Goods on a robot's lower shelf must not slide off its short end. Design the rail that stops them there.

Datum: middle of the frame member under the shelf's end, on its top face; millimetres.
- The rail's two feet stand on this face, 181 to each side. M5 × 10 screws come up through the member's 1.5 wall.
- The shelf's rim is 25 above the datum. The feet pass it in slots 10.5 wide and 13.5 long, centred on them.
- Square corner posts begin 198.5 to each side.
- The top of the rail should be at least 30 above the rim, and goods are lifted over it, so not more than 50.
- A hand may push it with 100 N in any place, across the rail.
- Bare hands touch it, and it is wiped with disinfectant daily.
- 400 a year.

A single rod bent twice makes rail and feet without a joint, so nothing on the rail itself traps dirt. The slots round its feet still can: they stay open by 0.25 at the sides and 1.75 at the ends, and need a bead of silicone once the screws are tight. I choose 304 rod of 10 mm: it passes the 10.5 mm slots and resists the disinfectant.

The feet are 362 apart and the rod's centre runs 59 above the frame. Its top is then 39 above the rim, between the limits. The corners are bent to R15 on the centre line, smooth to the hand. The feet end 12.5 short of the posts.

Each foot is tapped M5, 12 deep; the screw reaches 8.5 into it. The threaded foot is also the weakest section. If all the push comes over one leg, it sees 100 × 59 = 5,900 N mm on about 92 mm³, or 64 MPa, a third of the yield of soft 304.

CAD program (build123d, mm):

```python
"""Short guard."""

from build123d import *

TUBE = 25
PAD_T = 8
RAIL_Z = 250
RAIL_TOP = RAIL_Z + TUBE
POST_Y = 211
BEARER_Z = RAIL_TOP + PAD_T
LOWER_FRAME_Z = BEARER_Z + TUBE
GUARD_D, GUARD_Z, GUARD_R, GUARD_IN = 10, 392, 15, 30
GUARD_THREAD_L = 12
GUARD_H = GUARD_Z - LOWER_FRAME_Z - TUBE  # the legs pass through the tray's rim and stand on the frame
PITCH = {3: 0.5, 4: 0.7, 5: 0.8, 6: 1, 8: 1.25, 16: 2}
DOWN = (Align.CENTER, Align.CENTER, Align.MAX)
SIDES = (1, -1)  # the rail's end toward +x, then the one toward -x


def pair(dx, dy, z=0):
    return [Pos(i * dx / 2, i * dy / 2, z) for i in SIDES]


def raised(places, height):
    return [p * Pos(0, 0, height) for p in places]


FLIP = Rot(180, 0, 0)
SHORT_GUARD = 2 * (POST_Y - GUARD_IN)


def holes(places, d, depth, above=0):
    """Holes down from each place."""
    with Locations(*raised(places, above)):
        Cylinder(d / 2, depth + above, align=DOWN, mode=Mode.SUBTRACT)


def blind_threads(places, d, depth):
    """Tapped holes, drilled three pitches deeper."""
    holes(places, d, depth)
    holes(places, d - PITCH[d], depth + 3 * PITCH[d])


def guard_feet(span):
    return [p * FLIP for p in pair(span, 0)]


span = SHORT_GUARD

with BuildPart() as rail:
    with BuildLine(Plane.XZ):
        FilletPolyline((-span / 2, 0), (-span / 2, GUARD_H), (span / 2, GUARD_H), (span / 2, 0), radius=GUARD_R)
    with BuildSketch():
        with Locations((-span / 2, 0)):
            Circle(GUARD_D / 2)
    sweep()
    blind_threads(guard_feet(span), 5, GUARD_THREAD_L)

result = rail.part
```
